- Closes the side of a steel floor cabinet above a lift-off panel, and stops the panel's top edge from going in too far.
- Datum: the cabinet's outer side face (depth 0) and the top of the panel opening (height 0). The opening is 490 mm long.
- Above: a frame tube, its outer face 1.5 mm in, from 30 to 70 mm up; the band stays fixed to it. Side and end walls finish 85 mm up, under a sealed joint.
- Below: the panel, flush outside. Its top is 2 mm down, and its 1.5 mm thick top flange reaches 18 mm in.
- Carries an M8 x 45 mm proximity switch, level, mid-length, 13 mm down. It looks outward at the panel.
- Load: a hand's push as the panel is shut, about 50 N.
- Indoors, on a cabinet of painted steel. 240 a year.

The band has to be outer wall, ledge and stop at once, so one sheet is bent to a Z. It is 1.5 mm DC01, laser cut and bent twice, which welds to the tube and takes the cabinet's powder coat.

The upper leg is 85 mm high and lies on the tube, flush with the walls. The ledge leads inward, and the lip turns down with its face 18.7 mm in. That leaves 0.7 mm to the panel's flange, so the panel shuts flush before it touches. The flange would meet the lip 2 to 3.5 mm below the ledge, just past the 1.5 mm bend radius, on flat metal.

The lip is 24 mm deep because it also holds the switch. Its 8.5 mm hole sits 13 mm down and leaves 6.7 mm of sheet to the lower edge. The switch's two nuts set its distance from the panel.

The model, in build123d:

```python
"""Side band. Over a side opening; its turned-down lip is the panel's stop."""

from build123d import *

UP = (0, 0, 1)
RIGHT = (1, 0, 0)
LEFT = (-1, 0, 0)
BACK = (0, 1, 0)
LOW = (Align.CENTER, Align.CENTER, Align.MIN)
CUT = Mode.SUBTRACT
TOP = 800
SHEET = 1.5
BEND_R = 1.5
OPENING_TOP = 710
SIDE_OPENING = 490
WORKTOP_T = 2
BASE_GAP = 3
BASE_TOP = TOP - WORKTOP_T
SKIN_TOP = BASE_TOP - BASE_GAP
PANEL_FLANGE = 18
BAND_DEPTH = PANEL_FLANGE + 0.7
BAND_LIP = 24
PANEL_SWITCH_Z = 697


def at(origin, z=UP, x=None):
    """The place whose z axis points along z."""
    return Plane(origin, x or (BACK if abs(z[0]) == 1 else RIGHT), z).location


def bosses(points, d, length, way=UP, mode=Mode.ADD):
    with Locations(*[at(p, way) for p in points]):
        Cylinder(d / 2, length, align=LOW, mode=mode)


def holes(points, d, depth, way=UP):
    bosses(points, d, depth, way, CUT)


def folded(plane, line, length, t=SHEET, r=BEND_R):
    """Bent sheet: its metal lies to the left of the line, and runs from the plane along its normal."""
    points = [Vector(*p) for p in line]
    ways = [(b - a).normalized() for a, b in zip(points, points[1:])]
    lefts = [Vector(-w.Y, w.X) for w in ways]
    other = [p + (a + b) * (t / (1 + a.dot(b))) for p, a, b in zip(points, [lefts[0], *lefts], [*lefts, lefts[-1]])]
    with BuildSketch(plane) as section:
        Polygon(*points, *other[::-1], align=None)
        for k, (a, b) in enumerate(zip(ways, ways[1:]), 1):
            inside, outside = (other[k], points[k]) if a.cross(b).Z > 0 else (points[k], other[k])
            for corner, radius in ((inside, r), (outside, r + t)):
                fillet(section.vertices().sort_by_distance(corner)[0], radius)
    extrude(section.sketch, length, dir=plane.z_dir)


lip = -BAND_DEPTH
with BuildPart() as band:
    folded(Plane.XZ.offset(-SIDE_OPENING / 2), [(lip, -BAND_LIP), (lip, 0), (0, 0), (0, SKIN_TOP - OPENING_TOP)], SIDE_OPENING)
    holes([(lip, 0, PANEL_SWITCH_Z - OPENING_TOP)], 8.5, SHEET, LEFT)

result = band.part
```
